Spacers hold the levels of a small teaching robot apart: an upper plate, a sensor board and a caster all hang or stand on them. One design has to serve all eight places, which makes 16,000 a year.

- Distance between the two faces it separates: 23.5 mm.
- A 4-40 UNC screw enters along the axis from each end, between 5.9 and 7.9 mm deep.
- At the upper plate's corners the edge lies 3.5 mm from the axis, and the part should not stick out past it.
- One end bears on a circuit board with live tracks.
- Load: up to 20 N along the axis, from a pupil's push.
- Pupils fit and remove the screws by hand, and the motors shake them in use. No lock washers are supplied.

A plain round post with a thread in each end does every job here, so it is turned from 6.35 mm nylon bar. Nylon insulates against the board's tracks, and its grip on the thread keeps the screws from shaking loose without washers.

The length is 23.5 mm between faces. A 2.2 mm hole runs right through, and each end is tapped 4-40 for 9 mm, 1.1 mm more than the deepest screw needs. The two threads do not meet, and the post has no top or bottom to mix up.

At 6.35 mm the post stays inside the 3.5 mm edge distance and leaves a 1.75 mm wall round the thread. A 20 N push over 25 mm² is 0.8 MPa. Both ends have a 0.3 mm chamfer.

The part in build123d (millimetres):

```python
"""Post."""

from build123d import *

INCH = 25.4
NO4 = (2.84, INCH / 40, 5.5, 2, 6.35, 2.4)
POST_D, POST_L = 6.35, 23.5
POST_THREAD = 9
LOW = (Align.CENTER, Align.CENTER, Align.MIN)

with BuildPart() as post:
    Cylinder(POST_D / 2, POST_L, align=LOW)
    chamfer(post.edges().filter_by(GeomType.CIRCLE), 0.3)
    Hole((NO4[0] - NO4[1]) / 2)
    with Locations((0, 0, 0), (0, 0, POST_L - POST_THREAD)):
        Cylinder(NO4[0] / 2, POST_THREAD, align=LOW, mode=Mode.SUBTRACT)  # tapped 4-40 at both ends

result = post.part
```
